A mower's drums are driven through three right-angle gear pairs, each speeding up by 4:3. All three use the same pinion. Distances are from the point where the axes cross.

- Mating wheel: straight bevel, 20 teeth, module 6, 20 degree pressure angle, 75 mm cone distance, 20 mm face.
- Shaft: 30 mm, with an 8 × 7 × 28 mm key.
- A nut's washer bears on the pinion's front at 50 mm.
- Behind, a shim of 0.5 to 1.5 mm, nominally 1, fills the space up to a stop at 84 mm; it sets the mesh. On the two drum shafts this stop is a bearing's inner ring, 40 mm inside and about 53 mm outside.
- Backlash of the pair: 0.4 mm, half from each gear.
- Highest load: 101 Nm at 1,440 rpm in work, 178 Nm when the drive's belts slip; top speed 1,920 rpm.
- Splash-lubricated with gear oil; shocks when knives strike stones.

With three in each of 400 machines, 1,200 are needed a year.

The ratio and the wheel give 15 teeth. The torque acts at a mean pitch radius of 39 mm, so a tooth carries 101 / 0.039 = 2.6 kN. With a form factor of 0.3 the root sees about 2,600 / (20 × 5.2 × 0.3) = 83 MPa, and 146 MPa when the belts slip. That leaves room for stone shocks, but the flanks need a hard skin over a tough core, so I use case-hardened 16MnCr5.

The blank is turned, the straight teeth are milled with a ball cutter, the keyway is broached, and the bore is ground after hardening. The ball cutter leaves a round root, which suits shock loads.

Tooth gaps are 0.2 mm wider than half the pitch, this gear's share of the backlash. The pinion's bore is 33 mm long, from 50 to 83, which leaves 1 mm for the nominal shim. Round the recessed front face the teeth reach forward to 41.4 mm, so the whole pinion is 41.6 mm long. Behind the teeth a 50 mm hub carries the clamp force back to that shim. The largest diameter is 99.6 mm.

The part in CadQuery (millimetres):

```python
"""Bevel pinion."""

from math import acos, asin, atan, atan2, cos, hypot, pi, radians, sin, tan
import cadquery as cq

SMALL_BORE = 30
HUB_BORE = 35
KEYS = {SMALL_BORE: (8, 7, 4), HUB_BORE: (10, 8, 5)}  # DIN 6885 A: width, height, depth in the shaft
KEY_ROOM, KEY_PLAY = 3.3, 0.08  # DIN 6885 depth and D10 width in the hub
MODULE, WHEEL_TEETH, PINION_TEETH, FACE_W, BACKLASH, GEAR_HUB = 6, 20, 15, 20, 0.4, 50
PINION_TOE = 50
PINION_BACK = 84
CONE = MODULE * hypot(WHEEL_TEETH, PINION_TEETH) / 2
SHIM_T = 1
PINION = (PINION_TEETH, WHEEL_TEETH, PINION_TOE, PINION_BACK - SHIM_T)
AFT = cq.Vector(0, -1, 0)


def keyway(bore, length):
    return cq.Workplane("XY").box(
        bore / 2 + KEY_ROOM, KEYS[bore][0] + KEY_PLAY, length, centered=(False, True, False)
    )


def gear_outline(teeth, mate, toe, back):
    """Half section through the axis, as (radius, z)."""
    pitch, inner = atan2(teeth, mate), 1 - FACE_W / CONE
    heel = lambda h: (CONE * sin(pitch) + h * cos(pitch), CONE * cos(pitch) - h * sin(pitch))
    tip, rim, bore = heel(MODULE), heel(-10), SMALL_BORE / 2
    dish = (inner * CONE - toe * cos(pitch)) / sin(pitch)
    return [(bore, toe), (dish, toe), (inner * tip[0], inner * tip[1]), tip, rim, (GEAR_HUB / 2, rim[1]), (GEAR_HUB / 2, back), (bore, back)]


def tooth_gap(teeth, mate):
    """Section at the heel, square to the pitch cone: 20 degree spherical involutes and a round root."""
    pitch = atan2(teeth, mate)
    base, along = asin(sin(pitch) * cos(radians(20))), cq.Vector(sin(pitch), 0, cos(pitch))
    involute = lambda a: acos(cos(a) / cos(base)) / sin(base) - acos(tan(base) / tan(a)) if a > base else 0
    plane, flank = cq.Plane(along * CONE, AFT, along), []
    for height in (-5, -3, -1, 1.5, 4, 7):
        a = pitch + atan(height / CONE)
        half = (pi + BACKLASH / MODULE) / (2 * teeth) + involute(a) - involute(pitch)
        ray = cq.Vector(sin(a) * cos(half), -sin(a) * sin(half), cos(a))
        flank.append(plane.toLocalCoords(ray * (CONE / ray.dot(along))).toTuple()[:2])
    other = [(-x, y) for x, y in reversed(flank)]
    return (
        cq.Workplane(plane)
        .moveTo(*flank[0])
        .spline(flank[1:], includeCurrent=True)
        .lineTo(flank[-1][0], 1.5 * MODULE)
        .lineTo(other[0][0], 1.5 * MODULE)
        .lineTo(*other[0])
        .spline(other[1:], includeCurrent=True)
        .tangentArcPoint(flank[0], relative=False)
        .close()
        .val()
    )


def make_gear(teeth, mate, toe, back):  # straight teeth milled with a ball cutter
    outline = tooth_gap(teeth, mate)
    gap = cq.Workplane(obj=cq.Solid.makeLoft([outline.scale(f) for f in (0.6, 1.1)], True))
    gear = (
        cq.Workplane("XZ")
        .polyline(gear_outline(teeth, mate, toe, back))
        .close()
        .revolve(360, (0, 0, 0), (0, 1, 0))
    )
    for i in range(teeth):
        gear = gear.cut(gap.rotate((0, 0, 0), (0, 0, 1), (180 + 360 * i) / teeth))
    return gear.cut(keyway(SMALL_BORE, back))


result = make_gear(*PINION)
```
